Rework at a screwdriving cell is done with a hand screwdriver, which needs a place to lie on the machine's deck.

- Tool: round body 45 mm in diameter and 190 mm long, with a 20 mm neck leaving one end on the same axis; 1.5 kg.
- The tool lies flat, is lifted out sideways with one hand and must not roll away.
- The holder stands on a flat steel deck.
- It must also be able to hang between two narrow rails, with open space above the tool, from four M4 screws, 217 mm apart lengthwise and anywhere from 40 to 50 mm apart across.
- Oily hands and cleaning spirit; no paint that chips.
- 100 a year.

Bare 304 sheet, passivated, needs no paint. At 1.5 mm it folds from one laser-cut blank without any tool of its own.

The tray is 200 mm long, 72 mm wide and 46 mm high. It has a floor, two end walls and only one long wall, so the other side is open to the hand. The tool's neck drops into a 24 mm wide U notch in one end wall, and that stops it rolling out. The notch's floor is 13 mm up; the neck's underside lies at 1.5 + 22.5 - 10 = 14 mm.

Both end walls turn outward at the top into 14 mm lips. Each lip has two 14 x 4.5 mm slots, 45 mm apart, which take the rails' screws over the whole range. The lips are folded first, then the walls. The long wall stops 4 mm short of each end, so the folds don't meet in the corners.

CAD program (CadQuery, mm):

```python
"""Holder tray."""

import cadquery as cq

TRAY_W = 72
TRAY_L = 200
TRAY_H = 46
TRAY_LIP = 14
TRAY_NOTCH = (24, 13)
THIN_T, THIN_R, CORNER_RELIEF = 1.5, 1.5, 4  # folded sheet

TRAY_SLOTS, TRAY_SLOT, TRAY_SLOT_EDGE = (12, TRAY_W - 15), (14, 4.5), 5.5
TRAY_END_W, TRAY_CORNER = TRAY_W - CORNER_RELIEF, 4


def make_holder_tray():
    """A folded stainless holder: floor, one long wall, and two end walls with slotted lips; the front one has a U notch."""
    # floor, end walls and lips
    tray = (
        cq.Workplane("YZ")
        .polyline([
            (-TRAY_LIP, TRAY_H),
            (THIN_T, TRAY_H),
            (THIN_T, THIN_T),
            (TRAY_L - THIN_T, THIN_T),
            (TRAY_L - THIN_T, TRAY_H),
            (TRAY_L + TRAY_LIP, TRAY_H),
            (TRAY_L + TRAY_LIP, TRAY_H - THIN_T),
            (TRAY_L, TRAY_H - THIN_T),
            (TRAY_L, 0),
            (0, 0),
            (0, TRAY_H - THIN_T),
            (-TRAY_LIP, TRAY_H - THIN_T),
        ])
        .close()
        .extrude(TRAY_END_W)
    )
    # inside, then outside of the bends
    tray = (
        tray.edges("|X")
        .filter(lambda e: -1 < e.Center().y < TRAY_L + 1 and 1 < e.Center().z < TRAY_H - 1)
        .fillet(THIN_R)
    )
    tray = (
        tray.edges("|X and (<Z or >Z)")
        .filter(lambda e: -1 < e.Center().y < TRAY_L + 1)
        .fillet(THIN_R + THIN_T)
    )
    tray = tray.edges("|Z and (<Y or >Y)").fillet(TRAY_CORNER)

    # long wall
    wall = (
        cq.Workplane("XZ", origin=(0, CORNER_RELIEF, 0))
        .polyline([
            (TRAY_W / 2, 0),
            (TRAY_W, 0),
            (TRAY_W, TRAY_H),
            (TRAY_W - THIN_T, TRAY_H),
            (TRAY_W - THIN_T, THIN_T),
            (TRAY_W / 2, THIN_T),
        ])
        .close()
        .extrude(-(TRAY_L - 2 * CORNER_RELIEF))
        .edges(cq.selectors.NearestToPointSelector((TRAY_W - THIN_T, TRAY_L / 2, THIN_T)))
        .fillet(THIN_R)
        .edges(cq.selectors.NearestToPointSelector((TRAY_W, TRAY_L / 2, 0)))
        .fillet(THIN_R + THIN_T)
    )

    notch = (
        cq.Workplane("XZ", origin=(0, -TRAY_LIP, 0))
        .center(TRAY_END_W / 2, TRAY_NOTCH[1] + TRAY_H)
        .slot2D(2 * TRAY_H, TRAY_NOTCH[0], 90)
        .extrude(-(TRAY_LIP + THIN_T))
    )
    lip_slots = (
        cq.Workplane("XY", origin=(0, 0, TRAY_H - THIN_T))
        .pushPoints([
            (x, y)
            for x in TRAY_SLOTS
            for y in (TRAY_SLOT_EDGE - TRAY_LIP, TRAY_L + TRAY_LIP - TRAY_SLOT_EDGE)
        ])
        .slot2D(*TRAY_SLOT)
        .extrude(THIN_T)
    )
    return tray.union(wall).cut(notch).cut(lip_slots)


result = make_holder_tray()
```
